Knees, ankles and elbows of a small robot are forks: a servo drives one cheek, and the other needs a bearing on the servo's plain rear journal. That bearing is your part.

Datum: the idle cheek's inner face, z away from the servo, mm. The journal is 6 across and ends at z −1.5 with a 0.3 chamfer; the servo's case begins at z −4.5. A shoulder screw in the journal, 4 across, runs on to its 7 mm head at z 3. That head must keep the fork from spreading. The surrounding shell has a 20.8 opening.

The cheek has a central hole of 7.5. At 7 from the axis lie a round socket 3.05 across and, opposite, a radial slot 3.05 × 3.35, both 1.1 deep. Square to them, also at 7, are two 2.4 holes through 2 of plastic.

It swings through up to 160° without lubrication and takes about 35 N on landing. 30,000 a year.

Dry running points to acetal, and 30,000 a year to moulding.

A disc 20 mm across and 4.2 thick fills the gap between cheek and case, with 0.3 mm to spare. Its 6.2 mm bore runs on the journal over 2.1 mm. Even if that takes the whole landing load, the pressure is only 35 / (6 × 2.1) = 2.8 MPa.

A 7.2 mm hub passes through the cheek, and its 4.2 mm bore runs on the screw's shoulder. The hub ends 0.25 mm below the screw's head: free to turn, yet stopped at once if the fork tries to spread. The same 0.25 mm separates the inner step from the journal's end.

Two 3 mm pegs locate it, one in the round socket and one in the slot, so scatter in their spacing does no harm. Two 1.6 mm holes take thread-forming screws. Four pockets and the cored pegs keep the section even, so the bore stays round.

The model, in build123d:

```python
"""Idler. Pegged and screwed to the second cheek of a shin or forearm. It turns on the servo's rear journal and on the pivot screw's shoulder, whose head keeps the fork from spreading."""

import math
from build123d import *

RIB_DRAFT = 0.6
PLAY = 0.1
LEAD_IN = 0.3
END_FLOAT = 0.25
JOURNAL = 6
JOURNAL_END = 17
HORN_D = 20
HORN_THICK = 4.2
HORN_CIRCLE = 14
HORN_BOSS, HORN_BOSS_HIGH = 3, 1  # diameter and height of the two locating pegs
FORK = 18.5  # the faces of horn and idler, from the servo's middle
BUSH_BORE = 4
PIVOT_SHOULDER = 4.5
IDLER_HUB = 7.2
FLOOR = 1.5
SHORT_PILOT = 1.6


def ring_of(d, count, start=0.0):
    return [(d / 2 * math.cos(a), d / 2 * math.sin(a)) for a in (math.radians(start + 360 * k / count) for k in range(count))]


def slope(degrees):
    return math.tan(math.radians(degrees))


def peg(x, y, d, z0, z1, draft=RIB_DRAFT):
    """A round pin, d across at z0, that widens toward z1."""
    at = Plane((x, y, z0), x_dir=(0.6, 0.8, 0), z_dir=(0, 0, z1 - z0))
    length = abs(z1 - z0)
    return Solid.make_cone(d / 2, d / 2 + length * slope(draft), length, at) if draft else Solid.make_cylinder(d / 2, length, at)


def pegs(spots, d, z0, z1, draft=RIB_DRAFT):
    return [peg(x, y, d, z0, z1, draft) for x, y in spots]


def pins(spots, d, root, tip, draft=RIB_DRAFT):
    """Locating pins, d across at the root, with a lead-in at the tip."""
    plain = pegs(spots, d, root, tip, -draft)
    return [pin.chamfer(LEAD_IN, None, pin.edges().filter_by_position(Axis.Z, tip - 0.01, tip + 0.01)) for pin in plain]


TWO = ring_of(HORN_CIRCLE, 2)
CROSS = ring_of(HORN_CIRCLE, 4)


def idler_pockets():
    return pegs(ring_of(HORN_CIRCLE - 0.8, 4, 45), 4, -HORN_THICK + FLOOR, 0.5)


step, top = JOURNAL_END + END_FLOAT - FORK, JOURNAL_END + PIVOT_SHOULDER - END_FLOAT - FORK
with BuildPart() as part:
    add(peg(0, 0, HORN_D - 0.1, -HORN_THICK, 0))
    chamfer(part.edges().sort_by(Axis.Z)[0], 0.4)
    add(idler_pockets(), mode=Mode.SUBTRACT)
    add(pins([(0, 0)], IDLER_HUB, 0, top))
    Hole(BUSH_BORE / 2 + PLAY)
    add([peg(0, 0, JOURNAL + 2 * PLAY, step, -HORN_THICK, 0), peg(0, 0, JOURNAL + 2 * PLAY, LEAD_IN - HORN_THICK, -HORN_THICK, 45)], mode=Mode.SUBTRACT)
    add(peg(0, 0, BUSH_BORE + 2 * PLAY, top - LEAD_IN, top, 30), mode=Mode.SUBTRACT)
    add(pins(CROSS[1::2], HORN_BOSS, 0, HORN_BOSS_HIGH, 0))
    add(pegs(CROSS[1::2], 2.4, -1, -HORN_THICK), mode=Mode.SUBTRACT)
    with Locations(*TWO):
        Hole(SHORT_PILOT / 2)

result = part.part
```
